This part closes the front of a servo motor and bolts it to the machine. All stations run rearward from the mounting face.

The machine takes a 180 mm square flange, a 114.3 h7 pilot up to 5 high, and four M12 bolts on a 200 circle, tightened to 40 kN from behind on 24 mm washers. The housing's end lies at 18, with a 161 H7 register 8 deep and eight M8 threads on a 185 circle, 14 degrees either side of the diagonals. A steel bearing sleeve, 85.1 across, fills 7 to 27; the bearing's 80 mm outer ring ends at 27 and must be stopped there. A cover 104.5 across seats at 5.5, with six M4 screws on a 94 circle. Winding ends begin at 22, outside a diameter of 106 and, as far back as 25, inside one of 150.

The bearing brings 2,110 N radially and 910 N axially, at up to 100 °C. The joint to the housing must keep coolant out. We need 5,000 a year.

A380, die cast, painted, then turned and drilled, so only the machined faces are bright. A solid 18 mm flange would cast badly, so it is cored from behind to 5 mm from the face, with 3 mm outer walls and webs between the bosses. The mounting bosses are 24 mm across, trimmed a little toward the corners: 40 kN on 300 mm² is 133 MPa, under the alloy's 160.

A ring recess 9 deep in front and a hollow behind the pilot keep the plate near 4.5 mm thick, and radial ribs tie the bearing boss to the spigot. The ribs end at 17.5 and the screw lugs at 19, clear of the winding.

The sleeve's bore is 85, 0.1 tight, of which about 0.03 is left at 100 °C. A 72 mm shoulder at 27 stops the bearing. The housing spigot is 7 long with an O-ring groove. The M8 heads sink in counterbores 9 deep, 1 mm below the mounting face.

CAD program (CadQuery, mm):

```python
"""Front shield."""

import cadquery as cq
from math import atan2, cos, degrees, hypot, radians, sin, tan

STOCK = 0.6  # machining stock on the die castings
OUTER_DRAFT, INNER_DRAFT = 1.2, 2
CORING_DRAFT, POCKET_DRAFT = 3, 4
CAST_FILLET, ROOT_FILLET = 1.5, 0.8
LEAD_IN = 0.5
REGISTER_PLAY = 0.02  # the shields centre the rotor, H7/h7
DRILL_POINT = 140
PITCH = {3: 0.5, 4: 0.7, 6: 1, 8: 1.25, 12: 1.75}
TAP_DRILL = {3: 2.5, 4: 3.3, 8: 6.8, 12: 10.2}
CLEARANCE = {3: 3.4, 4: 4.5, 8: 9}
PILOT_PIN_D, PILOT_PIN_L = 3.2, 9  # cored lead for M4
CORD_GROOVE_W = 2.65
CORD_GROOVE_DEPTH = 1.5
FLANGE, FLANGE_T = 180, 18
FLANGE_CORNER_D, FLANGE_BLEND = 233, 12
MOUNT_PCD, MOUNT_D = 200, 13.5
PILOT_D, PILOT_H, PILOT_PLAY = 114.3, 4, 0.02
BODY_SCREW_PCD = 185
BODY_SCREW_SPREAD = 14  # degrees each side of the diagonals
BODY_CBORE_D, FRONT_CBORE_DEPTH = 14, 9
RECESS_ID, RECESS_OD, RECESS_DEPTH = 130, 159, 9
RECESS_RIBS, RECESS_RIB_W, RECESS_RIB_SUNK = 8, 5, 2
COVER_SEAT_D, COVER_SEAT_Z = 105, 5.5
SHIELD_WALL = 4.5
REGISTER_D = 161  # where the shields centre in the housing
SPIGOT_L, SPIGOT_ID, SPIGOT_GROOVE_AT = 7, 152, 2
FRONT_BOSS_D = 95
FRONT_SHOULDER_D, FRONT_SHOULDER_T = 72, 4  # behind the bearing
FRONT_TRENCH_ID, FRONT_TRENCH_OD = 111, 123  # hollow behind the pilot
SHIELD_RIB_W, FRONT_RIB_Z = 2.5, 17.5
LUG_BOSS_D, FRONT_LUG_Z = 8, 19  # round the M4 threads
CORING_ID, CORING_FLOOR_Z = 165, 5  # pockets in the back of the flange
CORING_WALL, CORING_WEB, CORING_SLIT = 3, 5.5, 3.6
CORING_GROOVE_W, CORING_GROOVE_Z = 3.2, 12.5
MOUNT_BOSS_D = 24  # bears the ISO 7089 washer of an M12 8.8 bolt at 80 N m
SCREW_BOSS_D = 20.5
FRONT_BEARING = (40, 80, 18, 12, 9)  # 6208
FRONT_BEARING_Z = 9
FRONT_LINER_D = 85
FRONT_SHOULDER_Z = FRONT_BEARING_Z + FRONT_BEARING[2]
COVER_SCREWS, COVER_SCREW_PCD = 6, 94
COVER_THREAD = 9.5


def polar(r, angle):
    return (r * cos(radians(angle)), r * sin(radians(angle)))


def lean(depth, angle):
    """How far a drafted wall moves over that depth."""
    return depth * tan(radians(angle))


def circle_of(count, d, start=0):
    return [polar(d / 2, start + k * 360 / count) for k in range(count)]


MOUNT_HOLES = circle_of(4, MOUNT_PCD, 45)
BODY_SCREWS = [polar(BODY_SCREW_PCD / 2, corner + side * BODY_SCREW_SPREAD) for corner in (45, 135, 225, 315) for side in (-1, 1)]
COVER_HOLES = circle_of(COVER_SCREWS, COVER_SCREW_PCD)


def outline(points):
    """A closed sketch through the points; a third number rounds that corner."""
    corners = [p[:2] for p in points]
    sketch = cq.Sketch().polygon([*corners, corners[0]])
    for p in points:
        if len(p) == 3:
            sketch.reset().vertices(cq.selectors.NearestToPointSelector((p[0], p[1], 0))).fillet(p[2])
    return sketch.reset()


def turned(points):
    """A solid of revolution about Z from its half section."""
    return cq.Workplane("XZ").placeSketch(outline(points)).revolve(360, (0, 0, 0), (0, 1, 0))


def placed(tool, points):
    """Copies of a solid at the points."""
    return cq.Workplane("XY").pushPoints(points).eachpoint(lambda loc: tool.val().moved(loc))


def around(tool, count):
    """Copies of a solid turned about Z."""
    return cq.Workplane("XY").polarArray(0, 0, 360, count).eachpoint(lambda loc: tool.val().moved(loc))


def downward(z):
    """A sketch plane at that station that looks toward the shaft end."""
    return cq.Plane(origin=(0, 0, z), xDir=(1, 0, 0), normal=(0, 0, -1))


def drill_depth(size, thread):
    return thread + 2 * PITCH[size]


def point_length(d):
    return d / 2 / tan(radians(DRILL_POINT / 2))


def tapped_hole(size, thread):
    """The room of a blind tapped hole that runs from z = 0 toward +z."""
    core, depth = TAP_DRILL[size], drill_depth(size, thread)
    return turned([(0, 0), (size / 2, 0), (size / 2, thread), (core / 2, thread), (core / 2, depth), (0, depth + point_length(core))])


def cored_hole(d, z0, z1, draft=INNER_DRAFT):
    """The room of a core pin that is d across at z0 and tapers toward z1."""
    return turned([(0, z0), (d / 2, z0), (d / 2 - lean(abs(z1 - z0), draft), z1), (0, z1)])


def boss(d, z0, z1):
    """A cast boss with a rounded top, d across at z1, whose foot is at z0."""
    return turned([(0, z0), (d / 2 + lean(abs(z1 - z0), INNER_DRAFT), z0), (d / 2, z1, 1), (0, z1)])


def rib(width, r0, r1, foot, top, draft=INNER_DRAFT):
    """A radial rib along x with drafted flanks and a rounded crest."""
    root = width / 2 + lean(abs(top - foot), draft)
    section = outline([(-root, foot), (root, foot), (width / 2, top, 1), (-width / 2, top, 1)])
    return cq.Workplane("YZ", origin=(r0, 0, 0)).placeSketch(section).extrude(r1 - r0)


def spigot(d, play, root, length, groove_at, way, depth=CORD_GROOVE_DEPTH):
    """Half section of a spigot with its O-ring groove, from its root to its tip."""
    r, floor = (d - play) / 2, d / 2 - depth
    steps = [(r, 0), (r, groove_at), (floor, groove_at), (floor, groove_at + CORD_GROOVE_W), (r, groove_at + CORD_GROOVE_W), (r, length - LEAD_IN), (r - LEAD_IN, length)]
    return [(radius, root + way * along) for radius, along in steps]


def flange_coring(inset):
    """The pockets in the back of the flange, with their walls moved in by the draft."""
    wall, web, slit = CORING_WALL + inset, CORING_WEB + 2 * inset, CORING_SLIT - inset
    # a slit parts each mounting boss from the corner wall, but for a web
    bosses = (
        cq.Sketch()
        .push(MOUNT_HOLES).circle(MOUNT_BOSS_D / 2 + inset)
        .reset().circle(FLANGE_CORNER_D / 2 - CORING_WALL - slit, mode="i")
        .push(BODY_SCREWS).circle(SCREW_BOSS_D / 2 + inset)
        .reset()
    )
    for k, corner in enumerate(circle_of(4, FLANGE_CORNER_D, 45)):
        x, y = MOUNT_HOLES[k]
        for end in (*BODY_SCREWS[2 * k:2 * k + 2], corner):
            dx, dy = end[0] - x, end[1] - y
            bosses.push([(x + dx / 2, y + dy / 2)]).slot(hypot(dx, dy), web, degrees(atan2(dy, dx))).reset()
    pockets = (
        cq.Sketch()
        .rect(FLANGE - 2 * wall, FLANGE - 2 * wall)
        .circle(FLANGE_CORNER_D / 2 - wall, mode="i")
        .circle(CORING_ID / 2 + inset, mode="s")
        .face(bosses, mode="s")
        .clean()
        .vertices().fillet(ROOT_FILLET)
    )
    return pockets.reset().faces().vals()


def front_shield_casting():
    face, back, tip = -STOCK, FLANGE_T + STOCK, -PILOT_H - STOCK
    boss_end, spigot_end = FRONT_SHOULDER_Z + FRONT_SHOULDER_T, FLANGE_T + SPIGOT_L
    web, hub_web = RECESS_DEPTH + SHIELD_WALL, COVER_SEAT_Z + SHIELD_WALL
    plate = (
        cq.Sketch()
        .rect(FLANGE, FLANGE)
        .circle(FLANGE_CORNER_D / 2, mode="i")
        .vertices().fillet(FLANGE_BLEND)
        .reset()
    )
    casting = cq.Workplane(downward(back)).placeSketch(plate).extrude(back - face, taper=OUTER_DRAFT)
    # pilot, housing spigot and bearing boss
    pilot, register = PILOT_D / 2 + STOCK, REGISTER_D / 2 + STOCK
    casting = casting.union(turned([
        (0, tip), (pilot - lean(PILOT_H, INNER_DRAFT), tip), (pilot, face), (register, face), (register, back),
        (register - lean(SPIGOT_L, INNER_DRAFT), spigot_end), (SPIGOT_ID / 2 - 1, spigot_end), (FRONT_BOSS_D / 2 + 1, boss_end), (0, boss_end)]))
    # hollow for the winding ends
    inner_step, outer_step = FRONT_TRENCH_ID / 2, FRONT_TRENCH_OD / 2
    casting = casting.cut(turned([
        (FRONT_BOSS_D / 2, boss_end), (FRONT_BOSS_D / 2 + lean(boss_end - hub_web, INNER_DRAFT), hub_web, CAST_FILLET),
        (inner_step, hub_web, CAST_FILLET), (inner_step + lean(hub_web - SHIELD_WALL, POCKET_DRAFT), SHIELD_WALL, CAST_FILLET),
        (outer_step - lean(web - SHIELD_WALL, POCKET_DRAFT), SHIELD_WALL, CAST_FILLET), (outer_step, web, CAST_FILLET),
        (SPIGOT_ID / 2 - lean(spigot_end - web, POCKET_DRAFT), web, CAST_FILLET), (SPIGOT_ID / 2, spigot_end), (SPIGOT_ID / 2, boss_end)]))
    casting = casting.union(around(rib(SHIELD_RIB_W, FRONT_BOSS_D / 2, SPIGOT_ID / 2 + 1, SHIELD_WALL - 1, FRONT_RIB_Z, CORING_DRAFT), COVER_SCREWS))
    casting = casting.union(placed(boss(LUG_BOSS_D, hub_web - 1, FRONT_LUG_Z), COVER_HOLES))
    # coring of the flange
    mouths, floors = flange_coring(0), flange_coring(lean(back - CORING_FLOOR_Z, CORING_DRAFT))
    for mouth in mouths:
        floor = min(floors, key=lambda f: (f.Center() - mouth.Center()).Length)
        casting = casting.cut(cq.Workplane(obj=cq.Solid.makeLoft([
            mouth.outerWire().moved(cq.Location(cq.Vector(0, 0, back))),
            floor.outerWire().moved(cq.Location(cq.Vector(0, 0, CORING_FLOOR_Z)))], True)))
    groove, slope = CORING_ID / 2 - 0.3, lean(back - CORING_GROOVE_Z, POCKET_DRAFT)
    casting = casting.cut(turned([
        (groove, back), (groove + slope, CORING_GROOVE_Z, 0.8), (groove + CORING_GROOVE_W - slope, CORING_GROOVE_Z, 0.8), (groove + CORING_GROOVE_W, back)]))
    # ring recess with its sunken ribs
    slope = lean(RECESS_DEPTH + STOCK, POCKET_DRAFT)
    casting = casting.cut(turned([
        (RECESS_ID / 2, face), (RECESS_ID / 2 + slope, RECESS_DEPTH, CAST_FILLET), (RECESS_OD / 2 - slope, RECESS_DEPTH, CAST_FILLET), (RECESS_OD / 2, face)]))
    casting = casting.union(around(rib(RECESS_RIB_W, RECESS_ID / 2 - 1, RECESS_OD / 2 + 1, RECESS_DEPTH + 1, RECESS_RIB_SUNK, POCKET_DRAFT), RECESS_RIBS))
    # cored bores and holes
    return (
        casting
        .cut(cored_hole(COVER_SEAT_D - STOCK, tip, COVER_SEAT_Z - STOCK, POCKET_DRAFT))
        .cut(cored_hole(FRONT_LINER_D - STOCK, COVER_SEAT_Z - STOCK, FRONT_SHOULDER_Z - STOCK))
        .cut(cored_hole(FRONT_SHOULDER_D - STOCK, FRONT_SHOULDER_Z - STOCK, boss_end, POCKET_DRAFT))
        .cut(placed(cored_hole(PILOT_PIN_D, COVER_SEAT_Z - STOCK, COVER_SEAT_Z - STOCK + PILOT_PIN_L), COVER_HOLES))
        .cut(placed(cored_hole(MOUNT_D - STOCK, face, back), MOUNT_HOLES))
        .cut(placed(cored_hole(BODY_CBORE_D - STOCK, face, FRONT_CBORE_DEPTH - STOCK, POCKET_DRAFT), BODY_SCREWS))
        .cut(placed(cored_hole(CLEARANCE[8] - STOCK, FRONT_CBORE_DEPTH - STOCK, back, POCKET_DRAFT), BODY_SCREWS))
    )


PILOT_R = (PILOT_D - PILOT_PLAY) / 2
FRONT_FACE = [(PILOT_R - LEAD_IN, -PILOT_H), (PILOT_R, -PILOT_H + LEAD_IN), (PILOT_R, 0), (FLANGE_CORNER_D / 2 + 1, 0)]
FRONT_BORES = [(COVER_SEAT_D / 2 + LEAD_IN, -PILOT_H), (COVER_SEAT_D / 2, -PILOT_H + LEAD_IN), (COVER_SEAT_D / 2, COVER_SEAT_Z),
               (FRONT_LINER_D / 2 + LEAD_IN, COVER_SEAT_Z), (FRONT_LINER_D / 2, COVER_SEAT_Z + LEAD_IN), (FRONT_LINER_D / 2, FRONT_SHOULDER_Z),
               (FRONT_SHOULDER_D / 2, FRONT_SHOULDER_Z), (FRONT_SHOULDER_D / 2, FRONT_SHOULDER_Z + FRONT_SHOULDER_T + 1)]
FRONT_SPIGOT = spigot(REGISTER_D, REGISTER_PLAY, FLANGE_T, SPIGOT_L, SPIGOT_GROOVE_AT, 1)

rim, clear = FRONT_FACE[-1][0], -PILOT_H - 2
shield = (
    front_shield_casting()
    .cut(turned([(0, clear), (0, FRONT_BORES[-1][1]), *FRONT_BORES[::-1], *FRONT_FACE, (rim, clear)]))
    .cut(turned([(rim, FLANGE_T), *FRONT_SPIGOT, (rim, FLANGE_T + SPIGOT_L)]))
    .cut(cq.Workplane("XY").pushPoints(MOUNT_HOLES).circle(MOUNT_D / 2).extrude(FLANGE_T))
    .cut(cq.Workplane("XY").pushPoints(BODY_SCREWS).circle(CLEARANCE[8] / 2).extrude(FLANGE_T))
    .cut(cq.Workplane("XY").pushPoints(BODY_SCREWS).circle(BODY_CBORE_D / 2).extrude(FRONT_CBORE_DEPTH))
    .cut(placed(tapped_hole(4, COVER_THREAD).translate((0, 0, COVER_SEAT_Z)), COVER_HOLES))
)

result = shield
```
